Background: a USB receptacle is soldered to its cable and needs a body that holds both, so that a tug on the cable never reaches the solder joints. It is screwed into a server's front module. Datum: the receptacle's axis, y = 0 on the rear face of the mounting lugs. Millimetres.

- Earth plate: y 0 to -0.8, takes the plug's push.
- Foil-wrapped block behind it: 13.3 x 5.9, ending at y -15.6.
- Cable: 3.5 across, PVC jacket, leaving rearward on the axis. Its braid is folded back over the jacket and covered with soldered foil, 3.7 across, to y -17.5.
- Two brass bushes, 4 across and 2 long, behind the plate, 14 each side of the axis; they take the clamp of M2.5 screws with 5 mm heads.
- Deck 4.2 below the axis; chassis panel 4.5 above.
- Volume: 30,000 a year, indoors.

PVC moulded straight over the soldered end grips the foil-wrapped block and bonds to the PVC jacket, so a tug goes into the body and not the joints.

The body is 18.2 mm wide and 8.2 mm high, which leaves 1.1 mm of PVC above and below the block and 0.1 mm to the deck. It ends at y -19.4, so there is 3.8 mm of solid PVC behind the block. Foil covers the first 1.9 mm of the jacket there, and the PVC bonds to the other 1.9 mm. A tapered collar 2.8 mm long supports the cable where it leaves, and brings the bond to 4.7 mm.

Two ears, 2 mm thick like the bushes, hold them in place. The screw heads bear on brass, so the PVC isn't squeezed and can't creep loose.

The mould parts through the cable's axis, with 1 degree of draft each way on the body's sides. The ears' front and rear faces and the collar's end have none, but they are at most 3.1 mm deep in each half. The gate is in a well 0.5 mm deep in the underside, so its stub can't touch the deck.

The model, in OpenSCAD:

```openscad
// USB body.

$fn = 96;

DRAFT = 1;
// USB 2.0 type A receptacle
width = 18.2;
length = 19.4;
screws = 28;
mouth = [12.5, 5.12];
cable = 3.5;
collar = [6.2, 2.8];
inner = 15.5;
BODY_HEIGHT = 8.2;
BODY_R = 0.6;
EAR_HEIGHT = 6.2;
// a well in the underside keeps the stub of the gate off the deck
WELL_D = 2.4;
WELL_DEPTH = 0.5;
WELL_DRAFT = 10;
// brass bushes take the screws' clamp off the PVC ears
BUSH_D = 4;
BUSH_LENGTH = 2;
PLATE = 0.8;  // earth plate: soldered round the shell, and clamped between bushes and lugs
SHELL_WALL = 0.3;
SHELL_Y = [-3.5, 11.5];
// rear shield, lapped and soldered on the shell and on the braid, which is folded back over the jacket
FOIL = 0.1;
FOIL_LAP = 2;
eps = 0.01;

// Stands its children across the body at y, with their height toward the rear.
module across(y) {
    translate([0, y, 0]) rotate([90, 0, 0]) children();
}

// The soldered end as it goes into the outer mould: shell, foil and jacket.
module shielded() {
    // shell
    across(SHELL_Y[1])
        linear_extrude(SHELL_Y[1] - SHELL_Y[0])
            offset(r = SHELL_WALL) square(mouth, center = true);
    // foil
    across(SHELL_Y[0] + FOIL_LAP)
        linear_extrude(SHELL_Y[0] + FOIL_LAP + inner + FOIL)
            offset(r = SHELL_WALL + FOIL) square(mouth, center = true);
    // jacket
    across(-inner) cylinder(h = length + collar[1] - inner + 5, d = cable);
    // braid
    across(-inner) cylinder(h = FOIL_LAP, r = cable / 2 + FOIL);
}

// Under the body's thick rear wall, beside the jacket.
gate_spot = [width / 4, -(length + inner) / 2];

// Upper half of a corner of the body: drafted, with a rounded top edge.
module body_corner(r) {
    top = BODY_HEIGHT / 2;
    arc_z = top - BODY_R;
    arc_x = r - arc_z * tan(DRAFT) - BODY_R / cos(DRAFT);
    steps = 24;
    rotate_extrude()
        polygon(concat(
            [[0, 0], [r, 0]],
            [for (i = [0 : steps])
                let (a = DRAFT + (90 - DRAFT) * i / steps)
                [arc_x + BODY_R * cos(a), arc_z + BODY_R * sin(a)]],
            [[0, top]]
        ));
}

module body() {
    corner_r = BODY_R + 0.2;
    translate([0, -(PLATE + length) / 2, 0])
        hull()
            for (x = [-1, 1], y = [-1, 1], side = [0, 1])
                translate([x * (width / 2 - corner_r), y * ((length - PLATE) / 2 - corner_r), 0])
                    mirror([0, 0, side]) body_corner(corner_r);
}

module ears() {
    across(-PLATE)
        linear_extrude(BUSH_LENGTH)
            difference() {
                hull()
                    for (x = [-1, 1]) translate([x * screws / 2, 0]) circle(d = EAR_HEIGHT);
                for (x = [-1, 1]) translate([x * screws / 2, 0]) circle(d = BUSH_D);
            }
}

module cable_collar() {
    h = collar[1] + 1;
    across(-length + 1)
        cylinder(h = h, r1 = collar[0] / 2, r2 = collar[0] / 2 - h * tan(DRAFT));
}

module well() {
    translate([gate_spot[0], gate_spot[1], -BODY_HEIGHT / 2 - eps])
        cylinder(
            h = WELL_DEPTH + eps,
            r1 = WELL_D / 2 + eps * tan(WELL_DRAFT),
            r2 = WELL_D / 2 - WELL_DEPTH * tan(WELL_DRAFT)
        );
}

difference() {
    union() {
        body();
        ears();
        cable_collar();
    }
    well();
    shielded();
}
```
